Each pole of a two-pole breaker closes by pressing a tip on a swinging copper arm against a fixed tip. This is the arm's tip.

- The arm offers an edge 4 mm wide with a flat about 8 mm long.
- The fixed tip is silver tin oxide, with a flat face 8 × 8 mm.
- The tips meet face to face under an estimated 11 to 16 N and carry 125 A continuously at 400 V.
- They must also part fault currents of 20 kA at 400 V and 30 kA at 240 V, and should resist welding together.
- When closed, the arm's edge may stand 1 to 2 mm off the fixed face. The arm can follow 2.8 mm of wear.
- The arc plates leave a way 6.4 mm wide for arm and tip.
- Contact grades with tungsten or graphite cannot be had.
- Yearly need: 400,000.

Two tips of the same grade weld more readily than an unlike pair. The fixed one is silver tin oxide, and tungsten and graphite are ruled out, so this one is silver-nickel, pressed and sintered.

It is a plain prism, 8 × 4 × 1.5 mm, which a press can form in one stroke along its thickness. The 4 mm width matches the arm's edge, so no silver hangs out at the sides, and it passes the 6.4 mm way with 1.2 mm to spare on each side. The 8 mm length matches the fixed tip. Together they give 32 mm² of face, or 125 / 32 = 3.9 A/mm² through the body of the tip.

The 1.5 mm thickness is there to be burnt away. The arm follows 2.8 mm, so its spring would still be pressing if this tip alone wore right through. The upright corners are rounded to 0.6 mm. The flat back is brazed to the arm.

The part in build123d (millimetres):

```python
"""Moving contact tip."""

from build123d import *

DRAFT = 0.5
TIP = 8
TIP_T = 1.5
ARM_T = 4


def drafted(plan, h0, h1, mode=Mode.ADD, taper=DRAFT):
    """A plan view, extruded from h0 and narrowing toward h1."""
    start, solids = Plane.XY.offset(h0), []
    for face in plan.faces():
        solid = Solid.extrude(start * face, (0, 0, h1 - h0))
        walls = solid.faces().filter_by(lambda wall: abs(wall.normal_at().Z) < 0.5)
        solids.append(solid.draft(walls, start, taper if h1 > h0 else -taper) if taper else solid)
    add(solids, mode=mode)


def block(xs, us, h0, h1, radius=0, mode=Mode.ADD, taper=DRAFT):
    with BuildSketch() as plan, Locations((sum(xs) / 2, sum(us) / 2)):
        size = abs(xs[1] - xs[0]), abs(us[1] - us[0])
        RectangleRounded(*size, radius) if radius else Rectangle(*size)
    drafted(plan.sketch, h0, h1, mode, taper)


def about(middle, half):
    return middle - half, middle + half


width = ARM_T

with BuildPart() as part:
    block(about(0, width / 2), about(0, TIP / 2), 0, TIP_T, 0.6, taper=0)

result = part.part
```
